A bright rail runs from the collar of a toy robot's head up to the underside of its ear. It is decoration, but children will hook a finger round it.

Take x from the neck's axis and y upward from the hole in the collar.

- **Collar:** outside radius 28 mm, wall 2.0 mm. A level radial hole, 4.1 mm across, lies at y = 0. Wires pass inside, so no more than 1 mm may stand into the collar.
- **Ear:** a blind upright hole, 4.1 mm across, on x = 46.2 mm. Its mouth is at y = 7.7 mm and its bottom at y = 10.1 mm.
- **Fitting:** the rail is fixed in the ear first. Ear and rail are then pushed sideways onto the head together.
- **Look:** it must match the ear, whose surface is plated bright.
- **Number:** 200,000 a year, two for each toy.

Both holes are 4.1 mm, so the rail is a plain 4.0 mm round. Moulded ABS takes the same plating as the ear, so the two match, and epoxy cement holds it there. Bent metal rod would need its own finish.

The rail lies in one plane, and the mould parts along it without slides.

It starts at x = 25.8 mm, which fills the collar's wall and stands only 0.2 mm inside. It runs level to x = 46.2 mm, turns up and ends at y = 10.0 mm, just short of the hole's bottom.

The bend has a radius of 7.5 mm. That is nearly the largest that fits: the upright part must be straight from the ear's mouth at 7.7 mm. A large bend looks smoother and weakens the rail less when a finger pulls on it. The collar end stays a sliding fit, so it enters as the ear is pushed on.

CAD program (CadQuery, mm):

```python
"""Rail. From the collar to the underside of the ear, in the plane z = 0; y is measured from the head's middle, so the hole in the collar lies at y = -27.3."""

import cadquery as cq

COLLAR_R = 28.0
HEAD_Z = 229.8
EAR_SPIGOT = (15.8, 4.5)
EAR_PLAY = 0.2
RAIL_D, RAIL_X, RAIL_Z, RAIL_BEND = 4.0, 46.2, 202.5 - HEAD_Z, 7.5

top = -EAR_SPIGOT[0] - EAR_PLAY - 1.3
path = (
    cq.Workplane("XY")
    .moveTo(COLLAR_R - 2.2, RAIL_Z)
    .lineTo(RAIL_X - RAIL_BEND, RAIL_Z)
    .tangentArcPoint((RAIL_X, RAIL_Z + RAIL_BEND), relative=False)
    .lineTo(RAIL_X, top)
)
rail = (
    cq.Workplane("YZ", origin=(COLLAR_R - 2.2, RAIL_Z, 0))
    .circle(RAIL_D / 2)
    .sweep(path)
)

result = rail
```
